Design the side and top walls of a screen housing for a driverless truck, 150 a year.

The housing has a front and a back plate, both 390 mm wide and 188 mm high, with square lower corners and 22 mm radii on the upper ones. They are held 80 mm apart by four 14 mm pillars, centred 176 mm from the middle and 19 and 169 mm above the lower edge. The back plate stays on the truck; the front one is screwed to the pillars and comes off for service. A separate floor, 384 mm wide, closes the bottom between the walls. Buttons and display reach 47 mm in from the front. Dust settles on top of it, and people rest their hands there.

One strip of sheet makes all three walls: up one side, over the top and down the other. With no seam at the corners, dust has no way in there and hands meet no edge.

It is S235, laser-cut, bent at two corners and welded to the back plate. The 3 mm wall follows from the floor: 390 less 384 leaves 3 mm each side. An inner radius of 19 mm gives 22 mm outside, so the bends follow the plates' corners. The upper pillars still clear the inside of the bends by nearly 8 mm.

The strip is 80 mm deep, the same as the pillars. The front plate therefore closes on the walls just as it seats on the pillars, and its screws pull against the pillars and not the sheet. There are no holes; everything the operator touches sits in the front plate or the floor.

CAD program (CadQuery, mm):

```python
"""Screen wrap.

z = 0 is the floor under the truck, so the housing's lower edge lies at z = 1420; x runs from the front plate to the back plate.
"""

import cadquery as cq

SHEET_T = 3
PILLAR_L = 80
SCREEN_HALF, SCREEN_Z, SCREEN_R = 195, (1420, 1608), 22


low, high = SCREEN_Z
inside = (
    cq.Workplane("XY", origin=(0, 0, low))
    .box(PILLAR_L, 2 * (SCREEN_HALF - SHEET_T), high - low - SHEET_T, centered=(False, True, False))
    .edges("|X and >Z")
    .fillet(SCREEN_R - SHEET_T)
)
wrap = (
    cq.Workplane("XY", origin=(0, 0, low))
    .box(PILLAR_L, 2 * SCREEN_HALF, high - low, centered=(False, True, False))
    .edges("|X and >Z")
    .fillet(SCREEN_R)
    .cut(inside)
)

result = wrap
```
